The pedestal of a take-out robot is a welded box that leans out under a beam. Its two side plates exist; the sloping plate that closes the underside is still to be designed.

- Datum: top face of the foot, at the lower corner of the side plates' sloping edge.
- That edge rises 645 mm over a horizontal run of 1,117 mm, at 30° to the horizontal.
- The side plates' inner faces are 200 mm apart. The new plate goes between them, its outer face flush with their edges.
- It stands on the horizontal foot and carries the beam's horizontal underside. An 8 mm wall inside the beam is centred 9 mm short of the upper end of the edge.
- Load: 10 kN down at the top. The beam takes the horizontal share.
- The joints are permanent, on all four edges.
- Yearly need: 150.

This plate works as a strut. At 30° to the horizontal, 10 kN down becomes 10 / sin 30° = 20 kN along it. I choose S235 flat bar, 200 × 10, because that width fits between the sides without edge work. The stress is 20,000 / 2,000 = 10 MPa. Held along both long edges, the plate is only 20 times as wide as it is thick, so it yields long before it buckles.

Each face is 1,290 mm long. Both ends are mitred parallel to each other, at 30° to the broad faces, so they lie flat on the foot and under the beam. The slanting cut makes each end face 20 mm wide, and the upper one covers the whole 8 mm wall in the beam.

Two saw cuts finish the piece. Cutting it from plate would only add the long edges, which the bar already has.

CAD program (build123d, mm):

```python
"""Pedestal belly, drawn upright: the outer face is x = 0, and z runs up it from the brief's datum, midway between the sides.

In place it leans 60 degrees from upright, toward +x.
"""

import math
from build123d import *

PEDESTAL_W = 220
PEDESTAL_H = 645
PEDESTAL_T = 10
BELLY_LEAN = 60
lean = BELLY_LEAN
inward = -1

length, t = PEDESTAL_H / math.cos(math.radians(lean)), inward * PEDESTAL_T
mitre = t * math.tan(math.radians(lean))
with BuildPart() as web:
    with BuildSketch(Plane.XZ):
        Polygon((0, 0), (t, mitre), (t, length + mitre), (0, length), align=None)
    extrude(amount=PEDESTAL_W / 2 - PEDESTAL_T, both=True)

result = web.part
```
